- Job: cover the place where the clockwork of a wind-up tin robot stands out through the robot's flat back, and look like a pack.
- Datum: centre of the window in the back panel, which is 16 mm wide and 20.5 mm high.
- Through the window, a gear wheel and a spring stand up to 4 mm proud and turn.
- Four folded steel tangs also need hiding: 7.7 mm either side of the middle, 15.3 and 34.3 mm up, 0.6 mm proud.
- The panel is 0.25 mm sheet, reachable from inside during assembly. It is flat for 60 mm of width, from 23 mm below the datum to 52 mm above.
- Load: handling only. Indoors, dry.
- 20,000 a year.

The cover has to clear moving parts and hold on to sheet too thin for a thread. I make it from 0.25 mm tinned and lacquered DC01, blanked as a cross, with four walls folded over a mandrel. Folding suits a plain box and needs no drawing die.

It is 52 mm wide, 51 mm high and 9 mm deep. Inside it is 8.75 mm deep, so 4.75 mm stays free above parts that stand 4 mm proud. One box this size covers the window and all four tangs.

The bends have a 0.5 mm inside radius. Each wall stops 0.75 mm short of the corner, so neighbouring walls do not collide as they fold.

Four tabs, 3 mm wide, run on from the two side walls, 34 mm apart in height. They pass through slots in the panel and fold inward behind it, which leaves no tab to see outside.

The part in build123d (millimetres):

```python
"""Back box. Its origin is on the panel's outer face at the middle of the box, 14.8 mm above the centre of the window; y is up, z outward."""

from build123d import *

TIN = 0.25
TAB_R = 0.2  # inside radius of a bent tab
TAB_W, TAB_L = 3, 2.5
BOX_H = 51
BOX_W, BOX_D, BOX_R, BOX_TAB_PITCH = 52, 9, 0.5, 34


def sheet_section(path, t=TIN, radii=TAB_R):
    """Sheet of thickness t on the middle line path, bent with these inside radii."""
    radii = radii if isinstance(radii, list) else [radii] * (len(path) - 2)
    with BuildSketch() as section:
        with BuildLine():
            if radii:
                FilletPolyline(*path, radius=[r + t / 2 for r in radii])
            else:
                Line(*path)
        trace(line_width=t)
    return section.sketch


def straightened(path, t=TIN, r=TAB_R, keep=2):
    """The path of a tab before it is bent over: straight on from its first points, and as long."""
    with BuildLine() as line:
        FilletPolyline(*path[keep - 2 :], radius=r + t / 2)
    length = line.wire().length
    root, way = Vector(path[keep - 2]), (Vector(path[keep - 1]) - Vector(path[keep - 2])).normalized()
    return [*path[: keep - 1], tuple(root + way * length)[:2]]


def tab(path, width, t=TIN, r=TAB_R, rounding=0.35):
    """A tab along path in XZ; its tip is rounded by this share of its width."""
    with BuildPart() as strip:
        with BuildSketch(Plane.XZ):
            add(sheet_section(path, t, r))
        extrude(amount=width / 2, both=True)
        tip = strip.faces().sort_by_distance((path[-1][0], 0, path[-1][1]))[0]
        fillet(tip.edges().sort_by(SortBy.LENGTH)[:2], rounding * width)
    return strip.part


def clinched(r, depth, bent, way=-1):
    """A tab that goes down from a rim of radius r and turns under a face at this depth; way 1 is outward."""
    path = [(r, 0.2), (r, -depth - TIN / 2), (r + way * TAB_L, -depth - TIN / 2)]
    return path if bent else straightened(path)


BOX_GAP = BOX_R + TIN  # each wall stops this short of the corner


def box_tab(bent):
    return clinched(0, TIN, bent)


bent = True

top = BOX_D - TIN / 2
with BuildPart() as box:
    for plane, span, length in ((Plane.XZ, BOX_W, BOX_H), (Plane.YZ, BOX_H, BOX_W)):
        x = (span - TIN) / 2
        with BuildSketch(plane):
            add(sheet_section([(-x, 0), (-x, top), (x, top), (x, 0)], TIN, BOX_R))
        extrude(amount=length / 2 - BOX_GAP, both=True)
    for side in (-1, 1):
        with Locations(*[Location((side * (BOX_W - TIN) / 2, y * BOX_TAB_PITCH / 2, 0), 90 - side * 90) for y in (-1, 1)]):
            add(tab(box_tab(bent), TAB_W))

result = box.part
```
